An oil drain on an outdoor transformer has a plug as its valve. A cap over it must keep dirt out and hold the oil if the plug weeps.

Measured outward from the drain's gasket face:

- male thread M36 x 2, full from 6 to 16.5, then chamfered to 33 across at the nose, at 18
- the plug, 20 across, stands out to 25
- flat gasket of NBR rubber, 43 outside, 35 bore, 2 thick, to be squeezed to 1.6

Oil pressure is at most 40 kPa. The cap is tightened with an open spanner at 30 Nm and comes off whenever a sample is drawn. Rain, -25 to 40 °C. 500 a year.

Pressure is trivial here: 40 kPa on a 36 mm bore is 41 N. Sealing and the spanner decide the shape. The cap is turned from S235 bar, with thread and gasket face cut in one chucking so that the face runs square to the thread, and painted outside.

The body is 42 across and its rim presses on the gasket. The thread engages over 7 mm, three and a half turns, and ends in a 5 mm undercut, so the tool can run out. Beyond it a 30 mm well clears the plug by 5 all round and by 2 at its end. The end wall is 3 thick.

Two flats 36 apart take the spanner. They are milled only on the last 7 mm, over the well, where 3 mm of wall remains. Further down they would cut into the undercut, which is 37 across.

The rim needs a stop. 30 Nm on this thread pulls with about 4 kN, or 2 kN if the rubber drags, while a squeeze to 1.6 takes less than 1 kN, so a rim that ran on would crush the gasket. The step between undercut and well therefore lies 16.4 above the rim, and lands on the drain's nose, at 18, just as the gasket reaches 1.6. They meet on a ring from 30 to 33 across, where 4 kN presses with 27 MPa, which is little for steel.

CAD program (CadQuery, mm):

```python
"""Drain cap. z runs outward, and the drain's gasket face lies at z = 24."""

import cadquery as cq

SIDES = (-1, 1)
UNDERCUT_W = 5
INNER_UNDERCUT = 0.5
EDGE_BREAK = 0.5
THIN_SEAL_GAP = 1.6
DRAIN_FACE = 24
DRAIN_THREAD_D = 36
DRAIN_CAP_D, DRAIN_CAP_TOP, DRAIN_CAP_BEVEL, CAP_WELL, CAP_STEP_Z, CAP_WELL_Z = 42, 54, 2, 30, 42, 51  # the step lands on the drain's nose, which limits the gasket's squeeze
DRAIN_CAP_THREAD_START = DRAIN_FACE + THIN_SEAL_GAP  # along z, from its mouth
DRAIN_CAP_THREAD_END = CAP_STEP_Z - UNDERCUT_W
DRAIN_CAP_FLATS = (36, 47, DRAIN_CAP_TOP)


def lower_edge(d, z, bevel=EDGE_BREAK):
    return [(d / 2 - bevel, z), (d / 2, z + bevel)]


def upper_edge(d, z, bevel=EDGE_BREAK):
    return [(d / 2, z - bevel), (d / 2 - bevel, z)]


def step(d, z, next_d):
    return [(d / 2, z), (next_d / 2, z)]


def inner_thread(d, start, end, floor):
    """A thread in a bore, and the undercut between it and the floor."""
    corners = [(d / 2, start), *step(d, end, d + 2 * INNER_UNDERCUT), (d / 2 + INNER_UNDERCUT, floor)]
    return corners if floor < start else corners[::-1]


DRAIN_CAP = [
    *lower_edge(DRAIN_CAP_D, DRAIN_CAP_THREAD_START), *upper_edge(DRAIN_CAP_D, DRAIN_CAP_TOP, DRAIN_CAP_BEVEL), (0, DRAIN_CAP_TOP),
    *step(0, CAP_WELL_Z, CAP_WELL), (CAP_WELL / 2, CAP_STEP_Z),
    *inner_thread(DRAIN_THREAD_D, DRAIN_CAP_THREAD_START, DRAIN_CAP_THREAD_END, CAP_STEP_Z),
]


def spanner_flats(across, start, end):
    """What two flats take off a round piece."""
    return (
        cq.Workplane("XY", origin=(0, 0, start))
        .pushPoints([(side * across, 0) for side in SIDES])
        .box(across, 2 * across, end - start, centered=(True, True, False))
    )


result = (
    cq.Workplane("XZ")
    .polyline(DRAIN_CAP)
    .close()
    .revolve(360, (0, 0), (0, 1))
    .cut(spanner_flats(*DRAIN_CAP_FLATS))
)
```
